Four 8 mm hoses and a wire harness lie along one side of a robot's forearm, called its top here. They need a guard against knocks, heat and spray, but not a sealed one.

Take the forearm's rear face and its flat top as datums. The top is about 112 mm wide, with a hose channel 82 mm wide in its middle. M4 threads lie at 41, 111 and 181 mm from the rear face, 48 mm to each side. A round flange fills the first 17 mm. The harness arches about 30 mm above the top before it turns down.

Hoses enter at the rear, leave at the front toward the wrist and must be renewable without threading them through the guard. Per year: 2,000 pieces.

An arch open at both ends lifts straight off the hoses, so none has to be pulled through. It is 187 mm long and starts 1 mm ahead of the round flange. It stands 54 mm high, rising to 58 mm at the front, with walls of about 4 mm; beside the floors of the screw pockets they thin to about 2.4 mm, next to the thick feet. The crown therefore clears the harness by some 20 mm.

Six M4 screws go through feet 8 mm thick. Their heads sit in pockets cast into the sides, where they catch nothing, and a driver reaches them from above. Inside, the metal round each screw leaves about 80 mm between the feet.

A356 takes knocks and heat that would mark a plastic guard. The shape draws from a permanent die, which pays at this volume. The foot, both ends and the screw seats are machined; the rest is painted as cast.

Facing leaves a sharp inner edge at the front opening, and hoses that move with the wrist would chafe on it. That edge is therefore rounded to 2 mm, half the wall's thickness.

The model, in FreeCAD:

```python
"""Forearm hose cover, drawn in place: x runs forward, with the forearm's rear face at x = 187; its flat top is y = 0, and +Y is up."""

import math
import FreeCAD as App
import Part
from FreeCAD import Vector

CLEARANCE = {3: 3.4, 4: 4.5, 5: 5.5, 6: 6.6, 8: 9, 10: 11, 12: 13.5, 16: 18}
HEAD = {3: 5.5, 4: 7, 5: 8.5, 6: 10, 8: 13, 10: 16, 12: 18, 16: 24}  # ISO 4762
DRAFT = 2
SPANS = 16  # of each half of a lofted section
Y = Vector(0, 1, 0)


def rounded_oblong(u, v, y, radius, inset=0):
    """A rectangle with round corners at height y; inset draws it that much smaller all round."""
    u = u[0] + inset, u[1] - inset
    v = v[0] + inset, v[1] - inset
    r = radius - inset
    corners = [Vector(u[0], y, v[0]), Vector(u[1], y, v[0]), Vector(u[1], y, v[1]), Vector(u[0], y, v[1])]
    arcs = []
    for k, c in enumerate(corners):
        back = (corners[k - 1] - c).normalize()
        on = (corners[(k + 1) % 4] - c).normalize()
        arcs.append((c + back * r, c + (back + on) * (r * (1 - math.sqrt(0.5))), c + on * r))
    edges = []
    for k, arc in enumerate(arcs):
        edges.append(Part.Arc(*arc).toShape())
        edges.append(Part.LineSegment(arc[2], arcs[(k + 1) % 4][0]).toShape())
    return Part.Wire(edges)


def spline(points, start, end):
    """A cubic spline through points one unit of parameter apart, with these tangents at its ends."""
    count = len(points)
    inner = [points[0] * 3 + start, *(p * 6 for p in points[1:-1]), points[-1] * 3 - end]
    pivots = [2.0] + [4.0] * (count - 2) + [2.0]
    for k in range(1, count):
        inner[k] = inner[k] - inner[k - 1] * (1 / pivots[k - 1])
        pivots[k] -= 1 / pivots[k - 1]
    inner[-1] = inner[-1] * (1 / pivots[-1])
    for k in reversed(range(count - 1)):
        inner[k] = (inner[k] - inner[k + 1]) * (1 / pivots[k])
    poles = [points[0], points[0] + start * (1 / 3), *inner[1:-1], points[-1] - end * (1 / 3), points[-1]]
    curve = Part.BSplineCurve()
    curve.buildFromPolesMultsKnots(poles, [4] + [1] * (count - 2) + [4], [float(k) for k in range(count)], False, 3)
    return curve.toShape()


def section(x, y0, y1, z0, z1, n, mid, slope):
    """The outline across X at x: y0 to y1 wide (along -Z) at height mid, z0 to z1 high (along Y); n says how square it is. Both halves lean in from mid."""
    y, half, edges = (y0 + y1) / 2, (y1 - y0) / 2, []
    for high in (z1 - mid, z0 - mid):
        lean = min(slope * abs(high), 0.6 * half)
        fine = []
        for k in range(401):
            t = k * math.pi / 400
            rise = abs(math.sin(t)) ** (2 / n) if 0 < k < 400 else 0
            across = y + (half - lean * rise) * math.copysign(abs(math.cos(t)) ** (2 / n), math.cos(t))
            fine.append(Vector(x, mid + high * rise, -across))
        run = [0]
        for a, b in zip(fine, fine[1:]):
            run.append(run[-1] + (b - a).Length)
        points, i = [fine[0]], 0
        for k in range(1, SPANS):
            s = run[-1] * k / SPANS
            while run[i + 1] <= s:
                i += 1
            points.append(fine[i] + (fine[i + 1] - fine[i]) * ((s - run[i]) / (run[i + 1] - run[i])))
        points.append(fine[-1])
        start, end = (Vector(0, way * high, lean).normalize() * (run[-1] / SPANS) for way in (1, -1))
        if high > 0:
            edges.append(spline(points, start, end))
        else:  # the lower half runs back to the start
            edges.append(spline(points[::-1], end * -1, start * -1))
    return Part.Wire(edges)


def even(rows):
    """Rows at even steps, on curves that pass through the given ones and never overshoot them."""
    steps = [math.hypot(b[0] - a[0], max(abs(v - u) for u, v in zip(a[1:], b[1:]))) for a, b in zip(rows, rows[1:])]
    rates = [[(v - u) / h for u, v in zip(a, b)] for a, b, h in zip(rows, rows[1:], steps)]
    slopes = [rates[0], *([2 * p * q / (p + q) if p * q > 0 else 0 for p, q in zip(a, b)] for a, b in zip(rates, rates[1:])), rates[-1]]
    out, count = [], min(max(round(sum(steps) / 15), 12), 40)
    for i in range(count):
        s, k = i * sum(steps) / (count - 1), 0
        while k < len(steps) - 1 and s > steps[k]:
            s, k = s - steps[k], k + 1
        t, h = s / steps[k], steps[k]
        out.append([(1 + 2 * t) * (1 - t) ** 2 * a + t * (1 - t) ** 2 * h * p + t * t * (3 - 2 * t) * b + t * t * (t - 1) * h * q
                    for a, b, p, q in zip(rows[k], rows[k + 1], slopes[k], slopes[k + 1])])
    return out


def body(rows, n, mid):
    """A smooth solid along X, through rows (x, -z, z, y0, y1), with draft both ways from the parting at height mid."""
    sections = [section(*row, n, mid, math.tan(math.radians(DRAFT))) for row in even(rows)]
    return Part.makeLoft(sections, True, False, False, 8)


FINE_STOCK = 2  # on the machined faces of the smaller castings
ROOT_TO = 204
HOSE_COVER_X = (ROOT_TO + 1, 392)
HOSE_EDGE_R = 2  # inner edge of the front opening, where the hoses move with the wrist
HOSE_COVER_ROWS = ((HOSE_COVER_X[0] - FINE_STOCK, -57, 57, -30, 54), (300, -57, 57, -30, 54), (HOSE_COVER_X[1] + FINE_STOCK, -56, 56, -30, 58))
HOSE_COVER_SCREWS = [(x, z) for z in (48, -48) for x in (228, 298, 368)]
SCREW_M = 4
SCREW_GRIP = 8  # the heads bear at this height


def hose_cover_outside():
    cover = body(HOSE_COVER_ROWS, 3.5, -6)
    # the machined ends and flat top
    cover = cover.common(Part.makeBox(HOSE_COVER_X[1] - HOSE_COVER_X[0], 80, 140, Vector(HOSE_COVER_X[0], 0, -70)))
    top, depth = 62, 52
    for x, z in HOSE_COVER_SCREWS:
        u = (x - 6.7, x + 6.7)
        v = sorted((z - math.copysign(6.7, z), 2 * z))
        inset = depth * math.tan(math.radians(DRAFT))
        pocket = Part.makeLoft([rounded_oblong(u, v, top, 6.5), rounded_oblong(u, v, top - depth, 6.5, inset)], True, True)
        cover = cover.cut(pocket)
    return cover


def hose_cover_room():
    wall = 4
    room = body([(x + k - 1, a + wall, b - wall, low, high - wall) for k, (x, a, b, low, high) in enumerate(HOSE_COVER_ROWS)], 3.5, -6)
    for x, z in HOSE_COVER_SCREWS:
        boss = Part.makeCone(8, 10, 60, Vector(x, -4, z), Y)
        boss.rotate(Vector(x, -4, z), Y, -math.copysign(90, z))  # its seam lies in the side wall
        room = room.cut(boss)
    return room


cover = hose_cover_outside().cut(hose_cover_room())
for x, z in HOSE_COVER_SCREWS:
    cover = cover.cut(Part.makeCylinder((HEAD[SCREW_M] + 1) / 2, 3, Vector(x, SCREW_GRIP, z), Y))
    cover = cover.cut(Part.makeCylinder(CLEARANCE[SCREW_M] / 2, SCREW_GRIP + 2, Vector(x, -1, z), Y))

front = [e for e in cover.Edges if abs(e.CenterOfMass.x - HOSE_COVER_X[1]) < 0.001]
front.sort(key=lambda e: e.Length)
cover = cover.makeFillet(HOSE_EDGE_R, [front[-2]])  # the longest edge is the outer one

result = cover
Part.show(result)
```
